- One of two arched legs under a 6.9 kg drone, each reaching from the left runner over to the right. Datum: the ground below the middle of the arch.
- Belly: flat, 292 mm up. Two clamps, 12 mm wide, press the leg against it at 46 mm either side; they take a round section of 7.94 mm.
- Feet: sockets of 8.1 mm on the runners, whose axes are 6.25 mm up and 317 mm either side. They start 6.5 mm above the axis, are 17.5 deep and lean 5 degrees, feet outward.
- Must survive a level drop of 100 mm without a lasting bend, giving less than 65 mm.
- Wet stubble; light.
- 200 a year.

The leg has to be a spring, so I want much elastic energy for little mass: alloy steel tube, 0.7 mm wall, about 120 g. It is bent soft from one length, then hardened and tempered in a fixture that holds its shape.

The middle is straight for 104 mm, so both clamps sit on a flat length. Then each side sweeps through 85 degrees at 262 mm radius and runs straight into its socket. One wide arc spreads the bending and has no tight bend to crack.

Standing, each foot carries 17 N; at 265 mm from the clamp's edge that is 170 MPa. With feet free to slide and the middle free to flex, a foot gives about 0.47 mm/N. That holds for small loads: in the drop the feet slide out by some 64 mm, which lengthens the lever to 329 mm and softens the leg. The drop then takes about 59 mm and 81 N a foot, or 1,000 MPa, and leaves only 6 mm of the allowed give. Soft tube would stay bent, so the temper must leave at least 1,200 MPa. A drop test should confirm it. Paint keeps off rust.

CAD program (CadQuery, mm):

```python
"""Bow. The origin is on the tube's axis at the middle of the arch, 288 mm above the ground; z points up."""

import math
import cadquery as cq

ARM_HEIGHT = 338
BELLY_Z = -46
BOW_D = 7.938
BOW_WALL = 0.7
BOW_FLAT = 52
BOW_R = 262
BOW_ANGLE = 85
TEE_D = 12.5
TEE_FLOOR = 6.5
BOW_Z = ARM_HEIGHT + BELLY_Z - BOW_D / 2
RUNNER_Z = TEE_D / 2
BOW_TAIL = (BOW_Z - BOW_R * (1 - math.cos(math.radians(BOW_ANGLE))) - RUNNER_Z) / math.sin(math.radians(BOW_ANGLE))


def arc_point(angle):
    a = math.radians(angle)
    return BOW_FLAT + BOW_R * math.sin(a), -BOW_R * (1 - math.cos(a))


angle = math.radians(BOW_ANGLE)
tail = BOW_TAIL - TEE_FLOOR
mid_x, mid_z = arc_point(BOW_ANGLE / 2)
arc_x, arc_z = arc_point(BOW_ANGLE)
end_x, end_z = arc_x + tail * math.cos(angle), arc_z - tail * math.sin(angle)

path = (
    cq.Workplane("XZ")
    .moveTo(-end_x, end_z)
    .lineTo(-arc_x, arc_z)
    .threePointArc((-mid_x, mid_z), (-BOW_FLAT, 0))
    .lineTo(BOW_FLAT, 0)
    .threePointArc((mid_x, mid_z), (arc_x, arc_z))
    .lineTo(end_x, end_z)
)

result = (
    cq.Workplane(
        cq.Plane(
            origin=(-end_x, 0, end_z),
            xDir=(0, 1, 0),
            normal=(math.cos(angle), 0, math.sin(angle)),
        )
    )
    .circle(BOW_D / 2)
    .circle(BOW_D / 2 - BOW_WALL)
    .sweep(path, transition="transformed")
)
```
